This is the lower housing half of a plug-in optical module; we need 100,000 a year. Datum: plug end x = 0, centreline y = 0, cage floor z = 0, in mm.

It closes against the upper half at z = 2.25, located by that half's 3.2 spigot at x = 10.4, which ends at z = 1.7. Five countersunk M1.6 screws enter from below at x = 10.4 (y = 0), 28.6 and 60 (y = ±6.5). Inside the cage, up to x = 52.4, nothing may pass below z = 0; beyond it, 1.5 lower is allowed. The module is 18.35 wide, and the cage's flaps catch its shoulders at x = 33.8. The body starts at x = 7.8; before it, from x = 2, only a lip 13.7 wide and 0.65 thick reaches under the host's connector.

A circuit board, 15.6 wide, lies on this half at z = 2.25, with 0.15 of air under its tracks up to x = 15. It narrows to 9 between the screws at x = 28.6, then is 12.4 wide up to its end at x = 38.

Two optical boxes have undersides at z = 1.7, on 1.2 pads to be squeezed by a quarter. They lie at x = 43 to 57.5, y = ±3.125, and are 5.8 wide. Their round receptacles, with axes at z = 5, are cradled between the halves: 3.2 thick up to a flange at x = 62.3 to 63.3, then 2.9. A gasket beside the flanges, up to x = 64.1, is pressed by this half's flat face. From x = 65.1 to its end this half is the floor, at z = 2.655, of the upper half's two LC ports; at x = 70 the upper half comes down behind it. A release slider, 0.4 thick at y = ±7.75 to ±8.15, has lugs at x = 34.4 to 36.4 (down to z = 0.5) and 64.8 to 67.2 (down to 0.1). Beside the lugs its arms' lower edge is at z = 1.4, and from x = 40.8 to 61.8 the arms run 1 further out. This half must stop it at home and after 1.8 outward, under 30 N. A 0.6 conductive bead seals each side seam.

Everything here can open up or down, so a zinc casting from two plain mould halves does it, with the screw holes cored and nickel plating for contact with the bead.

The floor lies at z = 0.8, which squeezes the pads under the optical boxes to 0.9. The spigot enters a 3.3 bore. All screw heads sit at z = 0.3, clear of the cage, and a recess 0.15 deep takes a label over the three inside it.

The outer lugs' slots, x = 64.8 to 69.0, set both stops. Below the funnelled mouth, 0.45 of straight lug edge bears: 15 / (0.45 x 0.4) = 83 MPa. The inner slots have 0.2 spare at each end, so they never share the stop. Outside the cage the underside drops to z = -1.3, which keeps the outer slots closed below.

The bead gets a depth of 0.45, a squeeze of a quarter.

The part in CadQuery (millimetres):

```python
"""Bottom shell."""

import math
import cadquery as cq

WIDTH, HEIGHT, EDGE_R = 18.35, 8.5, 0.3
STOP_X = 4.2
SHOULDER_X = STOP_X + 29.6  # the cage's flaps catch here
BEVEL_L, BEVEL_W = 0.7, 0.4  # on the shoulder's outer edge: a lifted flap rides over it
BELLY_X = STOP_X + 48.2
MOUTH_X = 7.8
LIP_X, LIP_W, LIP_T = 2, 13.7, 0.65
CARD_Z = 2.25
SEAM_Z = CARD_Z
BELLY_Z, BELLY_RAMP = -1.3, 1.8
NOSE_X = 70
ARM_Z = HEIGHT / 2
GROOVE_H = 6
LAND = (43.3, 61.3)  # the groove is shallow here and backs the arm
LABEL_R = 1
LABEL_SEAT = 0.15  # deeper than the film, so that the cage can't catch its edge
UNDER_LABEL_L, UNDER_LABEL_W, UNDER_LABEL_X = 24, 16.8, 20.4  # it seals the three screws inside the cage
DRAFT = 2
CORNER_R = 0.5
FIT = 0.05
PLAY = 0.1
PORT, PORT_PITCH, AXIS_Z = 4.69, 6.25, 5
PORT_YS = (-PORT_PITCH / 2, PORT_PITCH / 2)  # transmit, receive
CATCH_X = 74
PORT_BACK = CATCH_X - 8.9
SLEEVE_D = 2.9
WALL, FLOOR_Z, CEILING_Z, ROOM_R, ROOT_R = 1, 0.8, 7.6, 0.8, 0.4
ROOM_X, CARD_ROOM_W, OPTICS_ROOM_W, OPTICS_ROOM_END = 9.4, 14.4, 12.9, 58
TRACK_GAP = 0.15
WAIST_W = 9.4
WAIST_L = 3.8
SPIGOT_X = 10.4
SPIGOT_Z = 1.7
CARD_HOLE = 3.3
BOSS_D = 4.6
SCREW_XS, SCREW_Y, SCREW_Z = (28.6, 60), 6.5, 0.3
SCREW_D = 1.6
HEAD_H = 1
CLEAR_D = 1.8
SINK_D = 3.6
SCREWS = [(SPIGOT_X, 0, SPIGOT_Z), *[(x, side * SCREW_Y, SEAM_Z) for x in SCREW_XS for side in (-1, 1)]]  # where each enters the top shell
WAIST = (SCREW_XS[0] - WAIST_L / 2, SCREW_XS[0] + WAIST_L / 2)
BEAD_GROOVE_W = 0.75
BEAD_GROOVE_H = 0.45
BEAD_PATH = [(10.4, 8.2), (30, 8.2), (31.2, 7), (58.2, 7)]
NECK_D = 3.2
FLANGE_X = 62.3
FLANGE_T = 1
GASKET_T = 0.8
SLOT_END = FLANGE_X + FLANGE_T + GASKET_T
STRIP = 0.4
STROKE = 1.8
ARM_OUT = 9.15
ARM_DIP = 1
ARM_IN = ARM_OUT - ARM_DIP - STRIP  # inner face of the sunk stretches
LUGS = [(64.8, 67.2, 0.1), (34.4, 36.4, 0.5)]  # from, to, lower edge: the first ends the stroke, both keep the arm in
LUG_SLOT_Z, FUNNEL_H, FUNNEL_ANGLE = -0.2, 0.5, 35  # blind in the belly, right through behind it
GROOVE_Z = ARM_Z - GROOVE_H / 2


def block(x0, x1, width, z0, z1, ys=(0,), r=0, slope=0):
    """A rectangle on z0 at each y, extruded to z1."""
    solid = (
        cq.Workplane("XY", origin=((x0 + x1) / 2, 0, z0))
        .pushPoints([(0, y) for y in ys])
        .rect(x1 - x0, width)
        .extrude(z1 - z0, taper=slope)
    )
    return solid.edges("|Z").fillet(r) if r else solid


def barrel(x0, x1, d, ys=(0,)):
    """A cylinder on the optical axis."""
    return (
        cq.Workplane("YZ", origin=(x0, 0, AXIS_Z))
        .pushPoints([(y, 0) for y in ys])
        .circle(d / 2)
        .extrude(x1 - x0)
    )


def both_sides(y0, y1):
    """Width and places of a strip from y0 to y1 and of its mirror image."""
    return dict(width=y1 - y0, ys=(-(y0 + y1) / 2, (y0 + y1) / 2))


def waisted(x0, x1, rear_w, front_w, gap=0):
    """The corners of the room, notched for the middle screws' posts."""
    half = [(x0, rear_w / 2), (WAIST[0] - gap, rear_w / 2), (WAIST[0] - gap, WAIST_W / 2 - gap),
            (WAIST[1] + gap, WAIST_W / 2 - gap), (WAIST[1] + gap, front_w / 2), (x1, front_w / 2)]
    return [(x, -y) for x, y in half] + half[::-1]


def room_outline(z, inset=0):
    """The rounded outline of the room at z, its walls moved inward by inset."""
    x, boss_r = ROOM_X + inset, BOSS_D / 2 + inset
    y = math.sqrt(boss_r**2 - (SPIGOT_X - x) ** 2)  # where the boss meets the rear wall
    corners = waisted(x, OPTICS_ROOM_END - inset, CARD_ROOM_W - 2 * inset, OPTICS_ROOM_W - 2 * inset, inset)
    wire = (
        cq.Workplane("XY", origin=(0, 0, z))
        .polyline(corners + [(x, y)])
        .threePointArc((SPIGOT_X + boss_r, 0), (x, -y))
        .close()
        .val()
    )
    plan = cq.Face.makeFromWires(wire)
    # the posts' corners grow with the inset, all others shrink
    waist_y = WAIST_W / 2 - inset
    posts = [v for v in plan.Vertices() if abs(abs(v.Center().y) - waist_y) < FIT]
    plan = plan.fillet2D(ROOM_R + inset, posts)
    others = [v for v in plan.Vertices() if not waist_y - FIT < abs(v.Center().y) < WAIST_W / 2 + ROOM_R + FIT]
    return plan.fillet2D(ROOM_R - inset, others).outerWire()


def room(z):
    """The hollow of a shell, from the seam to z."""
    inset = abs(z - SEAM_Z) * math.tan(math.radians(DRAFT))
    hollow = cq.Solid.makeLoft([room_outline(SEAM_Z), room_outline(z, inset)], True)
    return cq.Workplane(obj=hollow).faces("<Z").edges().fillet(ROOT_R)


end = NOSE_X - PLAY
shell = (
    cq.Workplane("XZ", origin=(0, WIDTH / 2, 0))
    .polyline([(MOUTH_X, 0), (BELLY_X, 0), (BELLY_X + BELLY_RAMP, BELLY_Z), (end, BELLY_Z), (end, SEAM_Z), (MOUTH_X, SEAM_Z)])
    .close()
    .extrude(WIDTH)
    .edges()
    .filter(lambda e: abs(e.Center().y) > WIDTH / 4 and e.Center().z < FIT)
    .fillet(EDGE_R)
)
shell = shell.union(block(LIP_X, MOUTH_X + WALL, LIP_W, 0, LIP_T, r=EDGE_R))
shell = shell.cut(
    block(UNDER_LABEL_X - UNDER_LABEL_L / 2 - PLAY, UNDER_LABEL_X + UNDER_LABEL_L / 2 + PLAY,
          UNDER_LABEL_W + 2 * PLAY, 0, LABEL_SEAT, r=LABEL_R)
)

# side grooves, shallow behind the arms' flush stretch, and the shoulders' bevels
for x0, x1, y in (SHOULDER_X, LAND[0], ARM_IN), (*LAND, ARM_IN + ARM_DIP), (LAND[1], NOSE_X, ARM_IN):
    shell = shell.cut(block(x0, x1, z0=SEAM_Z, z1=GROOVE_Z, **both_sides(y - PLAY, WIDTH)))
bevels = (
    cq.Workplane("XY", origin=(0, 0, GROOVE_Z))
    .polyline([(SHOULDER_X - BEVEL_L, WIDTH / 2), (SHOULDER_X, WIDTH / 2 - BEVEL_W), (SHOULDER_X, WIDTH / 2)])
    .close()
    .extrude(SEAM_Z - GROOVE_Z)
)
shell = shell.cut(bevels).cut(bevels.mirror("XZ"))

# the funnelled slots in which the slider's lugs run
flare = FUNNEL_H * math.tan(math.radians(FUNNEL_ANGLE))
for (x0, x1, _), gap in zip(LUGS, (0, 2 * PLAY)):
    for more, z0, z1, slope in (0, SEAM_Z, LUG_SLOT_Z, 0), (flare, GROOVE_Z, GROOVE_Z - FUNNEL_H, FUNNEL_ANGLE):
        shell = shell.cut(
            block(x0 - gap - more, x1 + STROKE + gap + more, z0=z0, z1=z1, slope=slope,
                  **both_sides(ARM_IN - PLAY, ARM_IN + STRIP + PLAY + more))
        )

# the room, and the seat of the top shell's spigot
shell = shell.cut(room(FLOOR_Z))
shell = shell.cut(block(MOUTH_X, SPIGOT_X + BOSS_D, CARD_ROOM_W - 2 * PLAY, SEAM_Z, SEAM_Z - TRACK_GAP))
shell = shell.cut(
    cq.Workplane("XY", origin=(SPIGOT_X, 0, SPIGOT_Z)).circle(CARD_HOLE / 2).extrude(CEILING_Z - SPIGOT_Z)
)

# the seam beads lie in grooves beside the board, and on the lowered walls beside the optics
shell = shell.cut(block(WAIST[1], OPTICS_ROOM_END + CORNER_R, 2 * (ARM_IN - PLAY), SEAM_Z, SEAM_Z - BEAD_GROOVE_H))
bead_path = cq.Wire.makePolygon([cq.Vector(x, y, SEAM_Z) for x, y in BEAD_PATH]).fillet(WALL)
bead_groove = (
    cq.Workplane("XY", origin=(0, 0, SEAM_Z))
    .add(bead_path.offset2D(BEAD_GROOVE_W / 2))
    .toPending()
    .extrude(-BEAD_GROOVE_H)
)
shell = shell.cut(bead_groove).cut(bead_groove.mirror("XZ"))

# saddles under the receptacles, and the floors of the ports
for x0, x1, d in (OPTICS_ROOM_END + WALL, FLANGE_X - PLAY, NECK_D), (SLOT_END + PLAY, PORT_BACK - PLAY, SLEEVE_D):
    shell = shell.union(block(x0, x1, d, SEAM_Z, AXIS_Z - d / 3, ys=PORT_YS, slope=DRAFT))
    shell = shell.cut(barrel(x0, x1, d + PLAY, PORT_YS))
shell = shell.union(block(PORT_BACK - 2 * PLAY, end, SLEEVE_D, SEAM_Z, AXIS_Z - PORT / 2, ys=PORT_YS))
shell = shell.union(block(PORT_BACK + PLAY, end, PORT - 2 * PLAY, SEAM_Z, AXIS_Z - PORT / 2, ys=PORT_YS))

# countersunk screw holes
sink_z = SCREW_Z + HEAD_H - (SINK_D - SCREW_D) / 2
screw_hole = (
    cq.Workplane("XZ")
    .polyline([
        (0, sink_z - SEAM_Z),
        (SINK_D / 2, sink_z - SEAM_Z),
        (SINK_D / 2, sink_z),
        (CLEAR_D / 2, sink_z + (SINK_D - CLEAR_D) / 2),
        (CLEAR_D / 2, sink_z + SEAM_Z),
        (0, sink_z + SEAM_Z),
    ])
    .close()
    .revolve(360, (0, 0), (0, 1))
)
for x, y, _ in SCREWS:
    shell = shell.cut(screw_hole.translate((x, y, 0)))

result = shell
```
